Design the member that carries the wheels inside one rubber track of an orchard sprayer. Sizes run forward and up from the idler's axle.

- Four rollers at 270, 500, 690 and 900, all 82 below. Each stack is 152 wide, held by M12 bolts.
- Idler: 260 diameter, 28 wide, in a fork 148 wide. Its 24 mm guide bushes slide 50 forward and 20 back.
- A recoil spring lies on the axle's level from 235 to 747. Its M20 nuts, just beyond both ends, are set with the track on.
- Two frame flanges take M12 bolts at 315, 435, 735 and 855, at heights of -51 and +4. These screw into weld nuts inside the inner cheek, whose collars need holes of 14.8.
- A return roller stands 116 above, at 530.
- The track's inner face follows the idler; horns 21 high stand on it, 68 across.
- Worst load: 6.7 kN upward on the idler.
- Mud must get out. 200 a year.

A channel open below holds the rollers between its cheeks and sheds mud. It is folded from 6 mm S355: 152 inside, 148 high, 985 long. Every opening is laser cut.

Slots in the cheeks guide the idler's bushes, and a 44 mm slot in the top clears its rim by 8 mm a side. Windows, 50 × 84, let spanners reach the nuts. Arches between the rollers let mud fall out. Two ears, welded outside the cheeks, carry the return roller.

At full recoil the track comes forward with the idler, so the lower rear corners are cut off by 50 mm and stay 16 mm clear of it. A notch in the top's rear edge passes the horns.

The rear window is one of the weakest places. With 6.7 kN on the idler at its rearmost, 220 mm from the window's middle, 1.47 kN m over 122 mm puts 12 kN into two strips of 42 × 6, or 24 MPa; shear across the window adds about 35. S355 leaves room for shocks.

The part in build123d (millimetres):

```python
"""Track beam. A channel, open below; its origin lies over the idler's axle, on its top."""

import math
from build123d import *

TRACK_T = 24
LUG_H = 22
RUN_Z = LUG_H + TRACK_T
IDLER_Y = 730
IDLER_D = 260
IDLER_TRAVEL = 50
TAKE_UP = 20  # the idler is let out by so much as the track stretches
IDLER_Z = RUN_Z + IDLER_D / 2
ROLLER_D = 96
ROLLER_W = 116
ROLLER_Y = (1000, 1230, 1420, 1630)
ROLLER_Z = RUN_Z + ROLLER_D / 2
SPACER_W = 17
SHIM_T = 1
BEAM_INSIDE, BEAM_T, BEAM_TOP, BEAM_FOOT, BEAM_Y, BEAM_R = ROLLER_W + 2 * (SPACER_W + SHIM_T), 6, IDLER_Z + 46, 74, (680, 1665), 8
BEAM_HEEL, HORN_NOTCH_W, HORN_NOTCH_DEPTH = 50, 90, 20  # the beam's rear end is cut back for the track on the recoiling idler
BUSH_D = 24
ANCHOR_Y = 1485
ANCHOR_T = 12
SEAT_T = 8
NUT_WINDOW, NUT_WINDOW_Z, BEAM_ARCH = (50, 84), IDLER_Z - 18, (64, 56)  # an arch leaves a leg so wide at each roller
SPRING_FITTED = 512
CROSS_Y = (1105, 1525)
FLANGE_BOLTS = [(y, z) for y in (-60, 60) for z in (125, 180)]
WELD_HOLE = {10: 12.5, 12: 14.8}
EDGE_BREAK, SCREW_HOLE_MOST = 0.3, 14.5  # on both faces of sheet that is too large to tumble; holes to this size lie under a head
CLEAR = {3: 3.4, 4: 4.5, 5: 5.5, 6: 6.6, 8: 9, 10: 11, 12: 13.5, 16: 17.5, 20: 22}


def sin(degrees):
    return math.sin(math.radians(degrees))


def tan(degrees):
    return math.tan(math.radians(degrees))


def outline(corners):
    """A face through corners (x, y); a third number rounds that corner."""
    points, ends, edges = [Vector(c[0], c[1]) for c in corners], [], []
    for k, (corner, p) in enumerate(zip(corners, points)):
        if len(corner) < 3 or not corner[2]:
            ends.append((p, p))
            continue
        back, on = (points[k - 1] - p).normalized(), (points[(k + 1) % len(points)] - p).normalized()
        half = back.get_angle(on) / 2
        reach = corner[2] / tan(half)
        ends.append((p + back * reach, p + on * reach))
        edges.append(Edge.make_three_point_arc(ends[-1][0], p + (back + on).normalized() * corner[2] * (1 / sin(half) - 1), ends[-1][1]))
    edges += [Edge.make_line(a[1], b[0]) for a, b in zip(ends, ends[1:] + ends[:1]) if (a[1] - b[0]).length > 1e-6]
    face = Face(Wire.combine(edges)[0])
    return face if face.normal_at().Z > 0 else -face


def folded(corners, t):
    """The section of a sheet whose one face runs through corners, with its thickness to the left; a third number is a bend's inner radius."""
    points, near, far = [Vector(c[0], c[1]) for c in corners], [], []
    ways = [(b - a).normalized() for a, b in zip(points, points[1:])]
    for corner, p, a, b in zip(corners, points, ways[:1] + ways, ways + ways[-1:]):
        left = Vector(-a.Y - b.Y, a.X + b.X) * (t / (1 + a.dot(b)))
        radii = (0, 0) if len(corner) < 3 else (corner[2] + t, corner[2]) if a.cross(b).Z > 0 else (corner[2], corner[2] + t)
        near.append((p.X, p.Y, radii[0]))
        far.append((p.X + left.X, p.Y + left.Y, radii[1]))
    return outline(near + far[::-1])


def rectangle(x0, y0, x1, y1, r=0):
    return [(x0, y0, r), (x1, y0, r), (x1, y1, r), (x0, y1, r)]


def deburred(sheet, t, edge_break, welded_below=-math.inf):
    """A sheet t thick with its outline and windows broken; with no edge break, it is as the laser leaves it."""
    if not edge_break:
        return sheet
    with BuildPart() as part:
        add(sheet)
        facing = {}
        for face in part.faces():
            for e in face.edges():
                facing.setdefault(e, []).append(face.normal_at(e @ 0.5))
        rims = [e for e, ways in facing.items() if ways[0].dot(ways[-1]) < 0.5 and abs(e.length - t) > 0.1 and (e @ 0.5).Z > welded_below]
        chamfer([e for e in rims if not e.is_closed or 2 * e.radius > SCREW_HOLE_MOST], edge_break)
    return part.part


SPRING_END = ANCHOR_Y - SEAT_T
SPRING_START = SPRING_END - SPRING_FITTED
edge_break = EDGE_BREAK

half, foot, beside = BEAM_INSIDE / 2 + BEAM_T, BEAM_FOOT - BEAM_TOP, NUT_WINDOW[0] / 2 + 2
at = lambda y, z: (y - IDLER_Y, z - BEAM_TOP)
with BuildPart() as part:
    with BuildSketch(Plane.XZ.offset(IDLER_Y - BEAM_Y[0])):
        add(folded([(half, foot), (half, 0, BEAM_R), (-half, 0, BEAM_R), (-half, foot)], BEAM_T))
    extrude(amount=BEAM_Y[0] - BEAM_Y[1])
    with BuildSketch(Plane.YZ):
        with Locations(*[at(y, ROLLER_Z) for y in ROLLER_Y]):
            Circle(CLEAR[12] / 2)
        with Locations(*[at(mid + y, z) for mid in CROSS_Y for y, z in FLANGE_BOLTS]):
            Circle(WELD_HOLE[12] / 2)
        for a, b in zip(ROLLER_Y, ROLLER_Y[1:]):
            with Locations(at((a + b) / 2, BEAM_FOOT)):
                RectangleRounded(b - a - BEAM_ARCH[0], BEAM_ARCH[1], 24)  # mud leaves between the rollers
        with Locations(at(IDLER_Y + (IDLER_TRAVEL - TAKE_UP) / 2, IDLER_Z)):
            SlotOverall(IDLER_TRAVEL + TAKE_UP + BUSH_D, BUSH_D + 0.8)
        with Locations(at(ANCHOR_Y + ANCHOR_T + beside, NUT_WINDOW_Z), at(SPRING_START - SEAT_T - beside, NUT_WINDOW_Z)):
            RectangleRounded(*NUT_WINDOW, 6)  # with the track on, spanners reach the nuts that set its sag, and those that bring the spring back to its length
        add(outline([at(BEAM_Y[0], BEAM_FOOT), at(BEAM_Y[0] + BEAM_HEEL, BEAM_FOOT), at(BEAM_Y[0], BEAM_FOOT + BEAM_HEEL)]))
    extrude(amount=half, both=True, mode=Mode.SUBTRACT)
    with BuildSketch():
        add(outline(rectangle(-22, -100, 22, IDLER_D / 2 + IDLER_TRAVEL + 8, 10)))
        with Locations((0, BEAM_Y[0] - IDLER_Y)):
            RectangleRounded(HORN_NOTCH_W, 2 * HORN_NOTCH_DEPTH, BEAM_T)
    extrude(amount=-BEAM_T, mode=Mode.SUBTRACT)

result = deburred(part.part, BEAM_T, edge_break)
```
